Operators change a plastic dispensing tip many times a week, and this part holds it against the valve's outlet. The outlet's flat end is the datum. From there upwards it has a right-handed sealant cartridge thread, 15 mm over a 13 mm root with 3 mm pitch and a 60 degree groove 0.9 mm wide at the root, chamfered over the first 1.1 mm; a hexagon begins at 16.5 mm. The tip's flange, 11 mm across and 0.5 to 3 mm thick, lies under the datum, and below the flange the tip measures 8.6 mm over its ribs. Glue at 0.7 MPa tries to push the tip off over the flange's whole area. The part must turn by hand or with a common spanner and shouldn't hide the work below. 1,500 are needed each year.

The glue's push is at most 0.7 × π/4 × 11² = 67 N, so handling and wear decide, not strength. I turn it from 303 stainless with a hexagon of 17 mm across flats, 12 mm high.

The floor is 1.5 mm thick with an 8.8 mm hole. The ribs pass, and a 1.1 mm ledge carries the flange; 67 N on its 34 mm² is about 2 MPa.

Inside, the thread is 13.3 mm over its crests and 15.4 mm at its root, loose enough for a little cured glue. It runs out in a relief above the floor, and just under two turns carry the load. The relief leaves only 0.75 mm of wall at the flats, enough for this force. The lower end tapers at 18 degrees to 15.6 mm to open the view of the tip.

CAD program (FreeCAD, mm):

```python
"""Tip nut. Its lower end is z = 0; with a 2 mm flange in it, the outlet's flat end lies at z = 3.5."""

import FreeCAD as App
import Part
from FreeCAD import Vector
from math import cos, radians, sin, tan

EDGE = 0.3
TAN30 = tan(radians(30))
HEX_AF = 17
TIP_PITCH = 3
TIP_GROOVE_W = 0.9
TIP_GROOVE_Z = 2.6
NUT_H, NUT_END_D, NUT_TAPER, NUT_TOP_D = 12, 15.6, 18, 16.4
NUT_FLOOR_T, NUT_HOLE_D, NUT_MINOR_D, NUT_MAJOR_D = 1.5, 8.8, 13.3, 15.4
NUT_RELIEF_Z, NUT_RELIEF_W, NUT_FLANK_SHIFT = 2.2, 3.15, 0.08             # the nut clamps flanges from 0.5 thick
TIP_L = 65
TIP_FLANGE_T = 2
TURN_NUT = -14
HEX_CORNER_D = HEX_AF / cos(radians(30))
NUT_ROUND_D = HEX_CORNER_D + 1                             # clear of the hexagon's corners
Z_NUT = TIP_L - TIP_FLANGE_T - NUT_FLOOR_T
NUT_GROOVE_Z = (TIP_L - Z_NUT + TIP_GROOVE_Z + TIP_PITCH / 2 + TIP_PITCH * TURN_NUT / 360 - NUT_FLANK_SHIFT) % TIP_PITCH
NUT_THREAD_Z = NUT_RELIEF_Z + TIP_PITCH / 2                # the thread runs out in the relief
NUT_RELIEF = (NUT_MAJOR_D + 0.1, NUT_RELIEF_Z, NUT_RELIEF_W)


def land(d, z0, z1, below=0.0, above=0.0, slope=1.0):
    """Outline points (diameter, z) of a turned step, chamfered at its lower and upper end; slope is radial over axial."""
    start = [(d - 2 * below * slope, z0), (d, z0 + below)] if below else [(d, z0)]
    return start + ([(d, z1 - above), (d - 2 * above * slope, z1)] if above else [(d, z1)])


def hollow(d, z0, z1, below=0.0, above=0.0, slope=1.0):
    """The same for a bore, whose chamfers open outward."""
    return land(d, z0, z1, below, above, -slope)


NUT_OUTLINE = [(NUT_END_D - 2 * EDGE, 0), (NUT_END_D + 2 * EDGE * tan(radians(NUT_TAPER)), EDGE),
               *land(NUT_ROUND_D, (NUT_ROUND_D - NUT_END_D) / 2 / tan(radians(NUT_TAPER)), NUT_H, above=(NUT_ROUND_D - NUT_TOP_D) / 2 * TAN30, slope=1 / TAN30)]
NUT_BORE = hollow(NUT_MINOR_D, NUT_FLOOR_T, NUT_H, above=(NUT_MAJOR_D - NUT_MINOR_D) / 2)


def section(points):
    """A closed face in the XZ plane through points (diameter, z)."""
    corners = [Vector(d / 2, 0, z) for d, z in points]
    return Part.Face(Part.makePolygon(corners + corners[:1]))


def half(outline):
    """The face between an outline and the axis."""
    return section([(0, outline[0][1])] + outline + [(0, outline[-1][1])])


def groove(sizes, open_to):
    """The face of a square groove, from its root to the diameter open_to."""
    root, z, width = sizes
    return section([(root, z), (open_to, z), (open_to, z + width), (root, z + width)])


def turned(face):
    """A face revolved about the Z axis."""
    return face.revolve(Vector(0, 0, 0), Vector(0, 0, 1), 360)


def thread_turn(root_d, open_d):
    """One right-hand turn of the cartridge thread's 60 degree groove, starting on +X at z = 0."""
    flare = TIP_GROOVE_W / 2 + abs(open_d - root_d) / 2 * TAN30
    shape = section([(root_d, -TIP_GROOVE_W / 2), (open_d, -flare), (open_d, flare), (root_d, TIP_GROOVE_W / 2)])
    path = Part.Wire(Part.makeHelix(TIP_PITCH, TIP_PITCH, root_d / 2))
    return path.makePipeShell([shape.OuterWire], True, True)


def hexagon(across, z, height):
    """A hexagonal prism with a corner on +X."""
    r = across / 2 / cos(radians(30))
    corners = [Vector(r * cos(radians(60 * i)), r * sin(radians(60 * i)), z) for i in range(6)]
    return Part.Face(Part.makePolygon(corners + corners[:1])).extrude(Vector(0, 0, height))


def on_axis(z, turn=0):
    return App.Placement(Vector(0, 0, z), App.Rotation(Vector(0, 0, 1), turn))


turn = thread_turn(NUT_MAJOR_D, NUT_MINOR_D - 0.4)
nut = turned(half(NUT_OUTLINE)).common(hexagon(HEX_AF, 0, NUT_H))
nut = nut.cut(Part.makeCylinder(NUT_HOLE_D / 2, NUT_H))
nut = nut.cut(turned(half(NUT_BORE)))
nut = nut.cut(turned(groove(NUT_RELIEF, NUT_HOLE_D)))
for lead in range(4):
    place = on_axis(NUT_THREAD_Z + lead * TIP_PITCH, 360 * (NUT_THREAD_Z - NUT_GROOVE_Z) / TIP_PITCH)
    nut = nut.cut(turn.transformed(place.toMatrix()))

result = nut
Part.show(result)
```
